Flat levers of a small walking toy need a hinge that a child can push in with a finger.
- Each joint has two parts 3.3 mm thick, 0.1 mm apart. Both have a 4.6 mm eye with a recess in each face, 5.6 mm across and 1.0 mm deep, so 1.1 mm of each eye, between two flared lead-ins 0.1 mm long, bears on the pin and the outer recess floors lie 4.7 mm apart.
- In two places one lever is replaced by a wall 2.3 mm thick with a plain 4.6 mm eye, open behind.
- The pin may stand no more than 0.2 mm proud of either lever.
- Both parts may turn on it, about 20 degrees each way, 49 times a minute, dry.
- Load across the joint: about 2 N when a leg is held.
- It goes in from one side, without a tool, and either end first.
- Eight to a toy, 240,000 a year.

The trouble is length. Even held central, the pin can be only 7.1 mm long overall, of which I use 6.5 mm, and an arm confined to its own half would be too stiff to spring. So I slot it from both ends and turn one slot 90 degrees to the other. Each slot can then run 5.25 mm deep, past the middle, without meeting its twin in one plane.

The body is 4.4 mm across, for 0.2 mm of play, with a 2.5 mm bore right through. Each end has a tapered head with 0.2 mm barbs. The barbs catch 5.0 mm apart, over recess floors 4.7 mm apart, so the joint stays free. With the pin centred, the heads lie 0.10 mm below the levers' faces. But it can slide: with the levers 0.1 mm apart one head then stands 0.05 mm proud, and with the levers touching 5.0 + 0.75 - 5.6 = 0.15 mm. That is why the heads are only 0.75 mm long. At 0.9 mm, for 6.8 mm overall, one would stand 0.30 mm proud, which is 0.10 mm too much; at 0.8 mm it would stand just at the limit, with nothing left for the moulding's scatter. The length comes off the tips alone, so the barbs and the slots' bottoms keep their places and the halves their spring.

ABS, injection moulded, parted along the axis, with a slide from each end for bore and slot. I expect the halves to yield near 0.24 mm of spring against the 0.20 mm they need. That margin is thin and has to be tested.

CAD program (FreeCAD, mm):

```python
"""Snap pin."""

import math

import FreeCAD as App
import Part
from FreeCAD import Vector

DRAFT = 0.8
SLOPE = math.tan(math.radians(DRAFT))
THICK = 3.3
FLOAT = 0.1
LAYER = THICK + FLOAT
EYE_D = 4.6
RECESS_D = 5.6
PIN_D, PIN_BORE, PIN_SLOT, HEAD_LONG, HEAD_LAND = 4.4, 2.5, 1.2, 0.9, 0.3
SHORT_BARB = 0.2  # on the loose pins, whose short halves spring 0.24 before they yield
TIP_CUT = 0.15  # off each tip of the loose pins, which can slide until one head stands proud
SLOT_R = 0.45
Z_AXIS = Vector(0, 0, 1)


def split_pin(length, barb):
    """A pin along +z from 0 with a barbed head. Each barb, sprung inward, has the eye's own radius."""
    body = Part.makeCylinder(PIN_D / 2, length - HEAD_LONG)
    taper_long = HEAD_LONG - HEAD_LAND
    tip_r = EYE_D / 2 - taper_long * math.tan(math.radians(33))
    land = Part.makeCylinder(EYE_D / 2, HEAD_LAND, Vector(0, 0, length - HEAD_LONG), Z_AXIS, 180)
    tip = Part.makeCone(EYE_D / 2, tip_r, taper_long, Vector(0, 0, length - taper_long), Z_AXIS, 180)
    half = land.fuse(tip)
    # two half heads, the gap between them lies within the slot
    heads = []
    for side in (1, -1):
        head = half.copy()
        head.rotate(Vector(0, 0, 0), Z_AXIS, -90 * side)
        head.translate(Vector(side * barb, 0, 0))
        heads.append(head)
    return body.multiFuse(heads)


def pin_hollow(length, slot_deep, bore_deep):
    """The bore and the slot that let a split pin's barbs spring in."""
    slot_long = EYE_D + 0.4
    floor = length - slot_deep
    top_x = PIN_SLOT / 2
    floor_x = top_x - slot_deep * SLOPE
    y = -slot_long / 2
    profile = Part.makePolygon([
        Vector(-top_x, y, length),
        Vector(-floor_x, y, floor),
        Vector(floor_x, y, floor),
        Vector(top_x, y, length),
        Vector(-top_x, y, length),
    ])
    slot = Part.Face(profile).extrude(Vector(0, slot_long, 0))
    floor_edges = [
        e for e in slot.Edges
        if e.BoundBox.ZMax < floor + 0.01 and e.BoundBox.YLength > slot_long / 2
    ]
    slot = slot.makeFillet(SLOT_R, floor_edges)
    bore = Part.makeCone(
        PIN_BORE / 2 - bore_deep * SLOPE, PIN_BORE / 2, bore_deep, Vector(0, 0, length - bore_deep)
    )
    return slot.fuse(bore)


# the slots cross, so each may run past the middle
SNAP_PIN_ENDS = (
    App.Placement(),
    App.Placement(Vector(0, 0, 0), App.Rotation(Z_AXIS, 90) * App.Rotation(Vector(1, 0, 0), 180)),
)
SNAP_PIN_HOLLOW = (LAYER, LAYER + 2.0, LAYER)

half_pin = split_pin(LAYER, SHORT_BARB)
ends = [half_pin.transformed(end.toMatrix()) for end in SNAP_PIN_ENDS]
pin = ends[0].fuse(ends[1]).removeSplitter()

pin_long = 2 * (LAYER - TIP_CUT)
pin = pin.common(
    Part.makeBox(RECESS_D, RECESS_D, pin_long, Vector(-RECESS_D / 2, -RECESS_D / 2, -pin_long / 2))
)

hollow = pin_hollow(*SNAP_PIN_HOLLOW)
for end in SNAP_PIN_ENDS:
    pin = pin.cut(hollow.transformed(end.toMatrix()))

result = pin.removeSplitter()
Part.show(result)
```
